Make the electrical contact all round between a pluggable metal body and the cage it slides into, so that radio noise stays inside. The body, 13.55 x 8.55 mm, offers a band 13.15 x 8.15 mm, sunk 0.2 mm into its skin, from its stop face to 9.75 mm forward; the cage measures 14 x 8.95 mm inside and arrives from the front. Underneath, the middle 6.4 mm is taken by a latch. The band has pockets 0.3 mm deep, 1.1 long and 1.8 wide, centred 6.6 mm forward: two on top at ±3.4 mm and one at mid-height on each side. Two 1 mm pegs stand underneath, 8.2 mm forward at ±4.5 mm. Inserting the whole plug may take 18 N and withdrawing it 12.5 N, shared with the host's socket, over 50 matings at 0 to 70 °C. The yearly need is 200,000.

Only 0.40 to 0.43 mm lies between band and cage, so the spring has to be very thin. I take 0.05 mm stainless 301 strip, formed and folded in a progressive die.

Sixteen arched fingers surround the body: six on top, four on each side and one under each foot. They rise 0.54 mm from the band when free, so the cage presses them in by 0.12 to 0.14 mm. At an estimated 0.5 N each and a friction of 0.3, the drag is about 2.4 N. Each finger is rooted at its front end, so the arriving cage climbs a slope and never meets a free edge.

A 6.6 mm gap underneath clears the latch and lets the collar spring on from above. Holes in the feet drop over the pegs. Four lances bend 0.25 mm into the pockets; the top pair points back and the side pair forward, so the collar cannot slide either way.

The model, in FreeCAD:

```python
"""EMI collar. Sprung on from above, so that its feet catch the body's pegs; its lances are then pressed in.

x runs forward from the stop face, and z up from the body's underside, which lies 0.2 below the band's.
"""

import math

import FreeCAD as App
import Part
from FreeCAD import Vector

WIDTH = 13.55
HEIGHT = 8.55
PLAY = 0.05
COLLAR_T, COLLAR_R, COLLAR_END, COLLAR_GAP, RECESS = 0.05, 0.3, 9.7, 6.6, 0.2
COLLAR_W, COLLAR_H = WIDTH - 2 * RECESS, HEIGHT - 2 * RECESS
FINGER_ROOT, FINGER_PEAK, FINGER_TIP, FINGER_RISE, SLIT = 5.2, 3.3, 1.3, 0.5, 0.3  # the cage presses each finger in by 0.13, with 0.5 N
LANCE_X, LANCE_L, LANCE_W, LANCE_ANGLE, LANCE_Y, LANCE_CUT = 6.6, 0.9, 1.5, 16, 3.4, 0.12
TOP_FINGERS = [(-6.2, -4.15), *[(y + SLIT / 2, y + 2 - SLIT / 2) for y in (-4, -2, 0, 2)], (4.15, 6.2)]
SIDE_FINGERS = [(y + SLIT / 2, y + 1.9 - SLIT / 2) for y in (-3.8, -1.9, 0, 1.9)]
FOOT_FINGERS = [(-6.2, -COLLAR_GAP / 2), (COLLAR_GAP / 2, 6.2)]
FINGER = [(FINGER_ROOT + 0.3, 0), (FINGER_ROOT, 0), (FINGER_PEAK, FINGER_RISE), (FINGER_TIP, 0)]
PEG_X = 8.2
PEG_Y = 4.5
PEG_D = 1
SIDES = (1, -1)


def strip(points, thickness, radius):
    """The section of a bent strip, from the corners of its middle line and its inside radius."""
    line = [Vector(x, 0, z) for x, z in points]
    ways = [(b - a).normalize() for a, b in zip(line, line[1:])]
    normals = [Vector(-w.z, 0, w.x) for w in ways]
    miters = [(m + n) * (1 / (1 + m.dot(n))) for m, n in zip(normals, normals[1:])]
    shifts = [s * (thickness / 2) for s in (normals[0], *miters, normals[-1])]
    outline = [p + s for p, s in zip(line, shifts)] + [p - s for p, s in zip(line, shifts)][::-1]

    inward = [a.x * b.z - a.z * b.x > 0 for a, b in zip(ways, ways[1:])]
    near = [0, *[radius if i else radius + thickness for i in inward], 0]
    far = [0, *[radius + thickness if i else radius for i in inward], 0]
    corners = []
    for before, p, after, r in zip(outline[-1:] + outline, outline, outline[1:] + outline[:1], near + far[::-1]):
        a, b = (before - p).normalize(), (after - p).normalize()
        half = a.getAngle(b) / 2
        reach = r / math.tan(half)
        middle = p + (a + b).normalize() * (r / math.sin(half) - r)
        corners.append((r, p + a * reach, middle, p + b * reach))

    edges = []
    for (r, start, middle, end), following in zip(corners, corners[1:] + corners[:1]):
        if r:
            edges.append(Part.Arc(start, middle, end).toShape())
        edges.append(Part.LineSegment(end, following[1]).toShape())
    return Part.Face(Part.Wire(edges))


def collar_faces():
    """The collar's four seats (z outward), each with its fingers, its lances and the way these point."""
    along = Vector(1, 0, 0)
    return [(App.Placement(Vector(0, 0, HEIGHT - RECESS), App.Rotation(along, 0)), TOP_FINGERS, (LANCE_Y, -LANCE_Y), -1),
            *[(App.Placement(Vector(0, s * COLLAR_W / 2, HEIGHT / 2), App.Rotation(along, -90 * s)), SIDE_FINGERS, (0,), 1) for s in SIDES],
            (App.Placement(Vector(0, 0, RECESS), App.Rotation(along, 180)), FOOT_FINGERS, (), 0)]


def block(width, height, radius):
    """A block along the band, with its long edges rounded."""
    box = Part.makeBox(length, width, height, Vector(FINGER[0][0], -width / 2, (HEIGHT - height) / 2))
    edges = [e for e in box.Edges if abs(e.tangentAt(e.FirstParameter).x) > 0.9]
    return box.makeFillet(radius, edges)


lance_angle = LANCE_ANGLE
length = COLLAR_END - FINGER[0][0]

inside = block(COLLAR_W, COLLAR_H, COLLAR_R)
collar = block(COLLAR_W + 2 * COLLAR_T, COLLAR_H + 2 * COLLAR_T, COLLAR_R + COLLAR_T).cut(inside)
gap = Part.makeBox(length, COLLAR_GAP, 1, Vector(FINGER[0][0], -COLLAR_GAP / 2, -0.5))
collar = collar.cut(gap)  # leaves the latch free

for s in SIDES:
    hole = Part.makeCylinder(PEG_D / 2 + PLAY, 0.5, Vector(PEG_X, s * PEG_Y, RECESS - 0.5))
    collar = collar.cut(hole)

finger = strip(FINGER, COLLAR_T, COLLAR_R)
added = []
for seat, fingers, lances, toward in collar_faces():
    for y0, y1 in fingers:
        spring = finger.extrude(Vector(0, y1 - y0, 0))
        spring.Placement = seat.multiply(App.Placement(Vector(0, y0, COLLAR_T / 2), App.Rotation()))
        added.append(spring)
    for y in lances:
        window_l, window_w = LANCE_L + LANCE_CUT, LANCE_W + 2 * LANCE_CUT
        window = Part.makeBox(
            window_l,
            window_w,
            COLLAR_T,
            Vector(LANCE_X + toward * LANCE_CUT / 2 - window_l / 2, y - window_w / 2, 0),
        )
        window.Placement = seat.multiply(window.Placement)
        collar = collar.cut(window)

        lance = Part.makeBox(
            LANCE_L + 0.05,
            LANCE_W,
            COLLAR_T,
            Vector(toward * (LANCE_L - 0.05) / 2 - (LANCE_L + 0.05) / 2, -LANCE_W / 2, 0),
        )
        tilt = App.Placement(
            Vector(LANCE_X - toward * LANCE_L / 2, y, 0),
            App.Rotation(Vector(0, 1, 0), toward * lance_angle),
        )
        lance.Placement = seat.multiply(tilt).multiply(lance.Placement)
        added.append(lance)

result = collar.multiFuse(added).removeSplitter()
Part.show(result)
```
